The traction battery of a factory cart is lowered into its bay in one steel tray. The tray is a trough with open ends; design the wall that closes one end and also takes the lifting gear. Twenty a year.

Datum: the trough's middle and its underside.

- Trough: 733.5 wide outside, sides 430 high, 4.8 thick.
- Bay: girder faces at ±373.8. A deck hatch closes it 601 up and should stop the battery from jumping out.
- Cells and their poles reach 475. Slings must clear them.
- Two shackles for 1 t on each end wall, at ±325 and 555 up.
- A battery plug, held by two M5 screws at -142 and -58, 355.5 up.
- The full battery weighs 830 kg. With uneven slings, two shackles may carry it all.
- Acid traces possible.

In the worst lift one eye carries 415 kg, about 4.1 kN. With a 30 hole and 17 of steel above it, 6.35 plate sees 4,100 / (2 x 17 x 6.35) = 19 MPa in shear. Mild steel is enough, and painted.

That holds only for slings that hang plumb. One that leans 30 degrees in over the cells also pulls 4,100 x tan 30 = 2,370 N across the plate, 75 above the curve at the ear's foot. That makes 2,370 x 75 / (89.5 x 6.35² / 6) = 295 MPa, and mild steel yields at 235: the ears can bend under four slings from one hook. So the battery is lifted only from a frame that holds each sling straight above its eye. The frame is asked of whoever supplies the lifting gear, with its hooks 650 apart over each wall.

Each ear says so on the face toward the cells: LIFT BY / FRAME ONLY / SLINGS / PLUMB. The letters are 10 high, stencilled in white once the tray is welded and painted, with the same kind of paint. Four lines with gaps of 5 take 55 of the 65 between the poles' height and the eye, so they can be read over the cells before a shackle goes in.

The wall is one flat cut piece, so the lifting ears need no welds of their own. Its body is 739.5 wide, 3 beyond the trough on each side for the weld, and still 4 clear of the girders. It rises to 460, above the trough's sides.

Only the two ears go higher. Each is 89.5 wide, centred on its eye, and ends at 587. That lifts the shackles above the poles and leaves 14 under the hatch, which keeps the battery down. Between the ears the wall stays low, so the cells' connections can be reached.

The plug's two M5 holes are tapped after cutting.

The model, in CadQuery:

```python
"""Tray end, drawn lying flat: y runs up from the trough's underside, z through the plate. PLUG_AT's height alone is taken from the ground, FLOOR_Z below the trough."""

import cadquery as cq

THIN = 1.9
SHEET = 3.04
FLAT = 6.35
SKIN = 9.53
TRAY_T = 4.76
FOLD = {THIN: 3.5, SHEET: 3.5, TRAY_T: 5}  # inside radius of the folds in each thickness
BELLY_Z = 70
FLOOR_Z = BELLY_Z + SKIN
CELL_SIZE = (119, 198, 450)
CELL_COLUMNS = 6
TRAY_X = CELL_SIZE[0] * CELL_COLUMNS / 2 + FOLD[TRAY_T]
TRAY_H = 430
TRAY_EYE, TRAY_EYE_X, TRAY_EYE_Z, TRAY_EAR = 30, 325, 555, 32  # the eyes stand clear above the poles; the hatch over the ears keeps the battery down
PLUG_AT = (-100, 435)
PLUG_SCREW = 42
BOTH = (1, -1)


def mirrored(half):
    return half + [(-x, y) for x, y in reversed(half)]


def beside(centre, step):
    return [(centre[0] + s * step, centre[1]) for s in BOTH]


side, top = TRAY_X + TRAY_T + 3, TRAY_EYE_Z + TRAY_EAR
end = (
    cq.Workplane("XY")
    .polyline(mirrored([(side, 0), (side, top), (2 * TRAY_EYE_X - side, top), (2 * TRAY_EYE_X - side, TRAY_H + 30)]))
    .close()
    .extrude(FLAT)
    .edges("|Z and (not <Y)")
    .fillet(20)
    .edges("|Z and <Y")
    .fillet(5)
    .faces(">Z")
    .workplane(origin=(0, 0, 0))
    .pushPoints(beside((0, TRAY_EYE_Z), TRAY_EYE_X))
    .hole(TRAY_EYE)  # for shackles of 1 t on plumb slings only; stencilled so under each eye, on the cells' side
    .pushPoints(beside((PLUG_AT[0], PLUG_AT[1] - FLOOR_Z), PLUG_SCREW))
    .hole(5)  # M5 for the plug
)

result = end
```
